Four hundred of these a year carry the output of a gearbox. Positions run rearward from a datum plane, in mm.

- Sensor pulley: bore 10, from -45 to -31.6, set screw at -35.3.
- Seal for Ø15 from -28 to -21; bearing bore 15 from -19.5 to -10.5.
- Gear: bore 16 with a 5 mm keyway, from -10.5 to 23, with a 1 mm chamfer at its rear. It must be held against the front bearing.
- Bearing bore 17 from 53 to 63; seal for Ø17 from 69 to 76.
- Driven end: Ø15 h6 from 77 to 128, key 5 x 5 x 40, tapped centre M5.
- The shaft enters from the rear, through the gear and into the front bearing.
- Loads: 32 N m in motion and 120 N m at rest, 446 N radially at the end, 226 N axially toward the front; 37.5 rpm.

Entry from the rear fixes the order of diameters: ahead of the rear bearing they fall from 21 to 16, 15 and 10 mm. The Ø21 length between gear and rear bearing gives each a shoulder. It reaches past the gear's chamfer, which opens to Ø18, so the axial load has a face to press on.

Outside the bearings, the keyway in the driven end is the weakest section. At its start, 446 N x 44.5 mm and 32 N m give about 120 MPa, and with 120 N m at rest about 360 MPa, half the yield strength of heat-treated 42CrMo4. The gear's key, 28 mm long, sees 4,000 N / (23 x 2 mm) = 87 MPa, and 326 MPa at rest, below the yield strength of a key in drawn C45.

The shaft is turned from bar, then the keyways and a flat for the set screw are milled. Bearing seats and seal tracks are ground, with narrow reliefs at the shoulders so that the wheel can run out.

The part in CadQuery (millimetres):

```python
"""Output shaft."""

import math
import cadquery as cq

LEAD_IN = 0.5
PITCH = {3: 0.5, 4: 0.7, 5: 0.8}
DRILL_POINT = 118
RELIEF_W, RELIEF_DEPTH = 1.1, 0.2  # undercut at the shoulders of seats
CENTRE_D = 3  # centre holes in the shafts' ends, 60 degrees
CONE_RISE, CONE_ANGLE = 1, 20  # DIN 3760 lead-in before a seal's track
B6002 = (15, 32, 9)
B6003 = (17, 35, 10)
SEAL_15 = (15, 32, 7)
SEAL_17 = (17, 30, 7)
KEY_DEPTHS = {2: (1.2, 1), 5: (3, 2.3)}  # DIN 6885: in the shaft, in the hub
KEY_FIT = 0.03
GEAR_BORE = 16
NOSE_L = 0.5
SLIDE_FIT = 0.01
BEARING_FIT = 0.01
INNER_BOSS_Y = -10.5
GEAR_Y = (11, 23)
OUT_FRONT_BEARING_Y = INNER_BOSS_Y - B6002[2]
OUT_REAR_BEARING_Y = 53
SHAFT_FRONT_Y, SHAFT_END_Y, SHAFT_END_L, PULLEY_SEAT_D, PULLEY_SHOULDER_Y = -45, 128, 51, 10, -31
END_THREAD, END_TAP, END_DRILL, END_CENTRE_D = 5, 12.5, 17, 8.1  # for the screw and washer that hold the stand's drive wheel against the shoulder
OUTPUT_STEPS = [(PULLEY_SEAT_D - SLIDE_FIT, PULLEY_SHOULDER_Y), (SEAL_15[0] - SLIDE_FIT, OUT_FRONT_BEARING_Y - RELIEF_W / 2), (B6002[0] + BEARING_FIT, INNER_BOSS_Y + NOSE_L), (GEAR_BORE - SLIDE_FIT, GEAR_Y[1]),
                (21, OUT_REAR_BEARING_Y), (B6003[0] + BEARING_FIT, OUT_REAR_BEARING_Y + B6003[2] + RELIEF_W / 2), (SEAL_17[0] - SLIDE_FIT, SHAFT_END_Y - SHAFT_END_L), (15, SHAFT_END_Y)]
OUTPUT_RELIEFS = [(B6002[0], OUT_FRONT_BEARING_Y - RELIEF_W), (GEAR_BORE, GEAR_Y[1] - RELIEF_W), (B6003[0], OUT_REAR_BEARING_Y), (B6003[0], OUT_REAR_BEARING_Y + B6003[2])]
GEAR_KEY, OUTPUT_KEY = (5, 28, 6.5), (5, 40, 103.5)  # width, length, middle
SET_SCREW_Y, FLAT_L, FLAT_DEPTH = -35.3, 6.35, 0.5


def turned(points):
    """A turned piece around z, from its half section (radius, z)."""
    return cq.Workplane("XZ").polyline(points).close().revolve(360, (0, 0, 0), (0, 1, 0))


def steps(start, stations, edge=LEAD_IN, cones=()):
    """The contour (radius, z) of a stepped shaft, with a chamfer on every outer corner, or a long lead-in where its z is listed under cones."""
    def corner(d, other, z, way):
        if d - other < 0.1:
            return [(d / 2, z)]
        r = max(other / 2, d / 2 - CONE_RISE) if z in cones else d / 2 - min(edge, (d - other) / 5)
        return [(r, z), (d / 2, z + way * (d / 2 - r) / math.tan(math.radians(CONE_ANGLE if z in cones else 45)))][::way]

    points = []
    for k, (d, end) in enumerate(stations):
        before, after = (stations[i][0] if 0 <= i < len(stations) else 0 for i in (k - 1, k + 1))
        points += corner(d, before, start, 1) + corner(d, after, end, -1)
        start = end
    return list(dict.fromkeys(points))


def point_length(d, angle=DRILL_POINT):
    return d / 2 / math.tan(math.radians(angle / 2))


def centred(contour, top_d=CENTRE_D):
    """A shaft's half section, with a centre hole in both ends."""
    low, high = contour[0][1], contour[-1][1]
    return [(0, low + point_length(CENTRE_D, 60)), (CENTRE_D / 2, low), *contour, (top_d / 2, high), (0, high - point_length(top_d, 60))]


def band(d0, d1, z, width):
    """The section of a groove or ring between two diameters."""
    return [(d0 / 2, z), (d1 / 2, z), (d1 / 2, z + width), (d0 / 2, z + width)]


def drilled(d, depth):
    """A blind hole from z = 0 downward, with the drill's point."""
    return turned([(0, 0), (d / 2, 0), (d / 2, -depth), (0, -depth - point_length(d))])


def tapped(d, depth, floor):
    """A blind tapped hole from z = 0 downward, with the rest of its core hole."""
    return drilled(d - PITCH[d], floor).union(cq.Workplane("XY").circle(d / 2).extrude(-depth))


def keyway(key, d):
    """The pocket for a key (width, length, middle) on the +x side of a shaft along z."""
    width, length, middle = key
    plane = cq.Plane((d / 2 - KEY_DEPTHS[width][0], 0, middle), (0, 0, 1), (1, 0, 0))
    return cq.Workplane(plane).slot2D(length, width - KEY_FIT).extrude(width)


shaft = turned(centred(steps(SHAFT_FRONT_Y, OUTPUT_STEPS, cones=[PULLEY_SHOULDER_Y]), END_CENTRE_D))
shaft = shaft.cut(tapped(END_THREAD, END_TAP, END_DRILL).translate((0, 0, SHAFT_END_Y)))
for d, z in OUTPUT_RELIEFS:
    shaft = shaft.cut(turned(band(d - 2 * RELIEF_DEPTH, d + 1, z, RELIEF_W)))
shaft = shaft.cut(keyway(GEAR_KEY, GEAR_BORE)).cut(keyway(OUTPUT_KEY, OUTPUT_STEPS[-1][0]))
flat = (
    cq.Workplane("XY", origin=(PULLEY_SEAT_D / 2 - FLAT_DEPTH, 0, SET_SCREW_Y))
    .box(1, PULLEY_SEAT_D, FLAT_L, centered=(False, True, True))
)

result = shaft.cut(flat)
```
